The thigh frame of a leg exerciser ends on each side in a stainless bar of 12.7 mm diameter with a cross hole of 8 mm. A stud in that hole carries the end of a swinging link. Measured outward from the bar's axis, the link lies between 34 and 40 mm. Its plastic bush has a 10 mm bore and an 18 mm flange that begins at 33 mm, and a DIN 471 circlip for a 10 mm shaft retains it. If a fault drives the knee on its end stop, the link loads the stud with about 290 N across its axis. It is in plain sight beside the patient. Yearly number: 800.

The link's middle is 37 mm from the bar's axis, so the stud is a short cantilever. At the bar's surface the load makes 290 × 30.6 = 8.9 N m. Even if the 7.9 mm spigot carried that without help from its weld, the stress would be about 185 MPa, still under the proof stress of soft 304.

I turn it in one piece from 304, which welds to the stainless bar and polishes with it. The spigot goes right through the bar. Above it the body is 13 mm thick and rests on the bar's side. It runs out to 33 mm, where its shoulder meets the bush's flange and sets the link's position.

The journal is 9.95 mm in diameter for free running. Its circlip groove begins at 40.4 mm and leaves the link 0.4 mm of end play. The stud ends at 43 mm with a small taper for the bush.

The part in build123d (millimetres):

```python
"""Link stud."""

from build123d import *

RUNNING = 0.05  # taken off each journal that runs in a bush
THIGH_END_D = 12.7
LINK_OUT = 34
LINK_T = 6
STUD_D = 13
STUD_JOURNAL = 10
STUD_SPIGOT = 8
STUD_END = 43
CIRCLIPS = {8: (7.6, 0.8), 10: (9.6, 1), 12: (11.5, 1)}  # DIN 471: groove diameter, ring thickness


def clip_groove(d, z, way_out=1):
    """Outline of a journal's DIN 471 groove that begins at z."""
    floor, t = CIRCLIPS[d]
    far = z + way_out * (t + 0.1)
    return [(d - RUNNING, z), (floor, z), (floor, far), (d - RUNNING, far)]


LINK_CLIP = LINK_OUT + LINK_T + 0.4
LINK_JOURNAL = [(STUD_D, LINK_OUT - 1), (STUD_JOURNAL - RUNNING, LINK_OUT - 1), *clip_groove(STUD_JOURNAL, LINK_CLIP),
                (STUD_JOURNAL - RUNNING, STUD_END - 0.4), (STUD_JOURNAL - 0.8, STUD_END)]
LINK_STUD = [(STUD_SPIGOT - 1, -THIGH_END_D / 2), (STUD_SPIGOT - 0.1, 0.5 - THIGH_END_D / 2), (STUD_SPIGOT - 0.1, THIGH_END_D / 2), (STUD_D, THIGH_END_D / 2), *LINK_JOURNAL]
profile = LINK_STUD

with BuildPart() as piece:
    with BuildSketch(Plane.XZ):
        Polygon((0, profile[0][1]), *[(d / 2, z) for d, z in profile], (0, profile[-1][1]), align=None)
    revolve(axis=Axis.Z)

result = piece.part
```
